- Job: at the end of a slit air cylinder, hold the inner seal belt and outer dust band apart, pass clamping force from one to the other, and close the opening they come through.
- Datum: outer face of the end cover, and height above the belt's underside.
- Opening: 16.7 × 9 mm at the face, narrowing to 16.4 × 8.7 mm at 3 mm depth, corners about 2.7 mm, centred at 1 mm height; belt and band end 3 mm inside it. The tunnel is 21 mm long.
- Belt: its back is at 1.2 mm height, between two ribs 3.4 mm apart; its body reaches 3.1 mm either side of centre, and thin lips, at most 0.5 mm high, reach 5 mm.
- Band: its flat underside is at 2.7 mm height, with beads beyond 5 mm from centre.
- Two M3 set screws press on the band from above, 8 and 15 mm in, at 0.1 N m each.
- Pushed in by hand, in dusty halls at 0 to 50 °C.
- Quantity: 4,000 a year.

The set screws can reach only the band, so something must fill the space down to the belt. At 0.1 N m an M3 screw pushes with about 0.1 / (0.2 × 0.003) = 167 N.

I mould a plug with three prongs in acetal, which slides in easily and needs no further work. The middle prong is 3 mm wide, to pass between the ribs, and 1.65 mm high in a 1.5 mm space, so it grips before the screws are tight. Both screws on its 3 × 17 mm make 6.5 MPa, which acetal stands. Two outer prongs, 1.4 mm wide, support the band but stay clear of the belt's thin lips. All three reach 20 mm in, past both screws.

The plug is 3 mm thick, as deep as the free opening, and has about 0.2 mm of clearance all round at its inner edge.

The model, in CadQuery:

```python
"""Belt clamp. A plug with three prongs, which lie between belt and band and pass the set screws' thrust to the belt.

y runs inward from the end cover's outer face; heights are measured from the cylinder's mounting face, 26 mm below the belt's underside.
"""

import cadquery as cq

cover_len = 21
edge_r = 0.5
ridge_z = 29.5
bore_r = 8.5
bore_z = 17.5
bore_top = bore_z + bore_r  # the belt's underside
belt_back = 1.2
band_t = 0.2
lining_t = 0.6
recess_z = ridge_z - band_t - lining_t
window_w, window_h, window_z, window_depth = 16.3, 8.6, 27, 3
window_r = 2.6
blade_t = 3


def across(y):
    """The cross-section at y; it extrudes toward -y."""
    return cq.Workplane("XZ", origin=(0, y, 0))


prong_len = cover_len - window_depth - 1
blade_h = recess_z - bore_top - belt_back + 0.15
side_h = recess_z - bore_top - 0.65

plug = (
    across(0)
    .center(0, window_z)
    .rect(window_w - 0.3, window_h - 0.3)
    .extrude(-window_depth)
    .edges("|Y")
    .fillet(window_r)
)
pocket = (
    across(0)
    .center(0, window_z)
    .rect(8, 3.5)
    .extrude(-0.3)
    .edges("|Y")
    .fillet(edge_r)
)
prongs = (
    across(window_depth)
    .pushPoints([(0, recess_z - blade_h / 2)])
    .rect(blade_t, blade_h)
    .pushPoints([(-4.1, recess_z - side_h / 2), (4.1, recess_z - side_h / 2)])
    .rect(1.4, side_h)
    .extrude(-prong_len)
)
clamp = plug.cut(pocket).union(prongs)

result = clamp
```
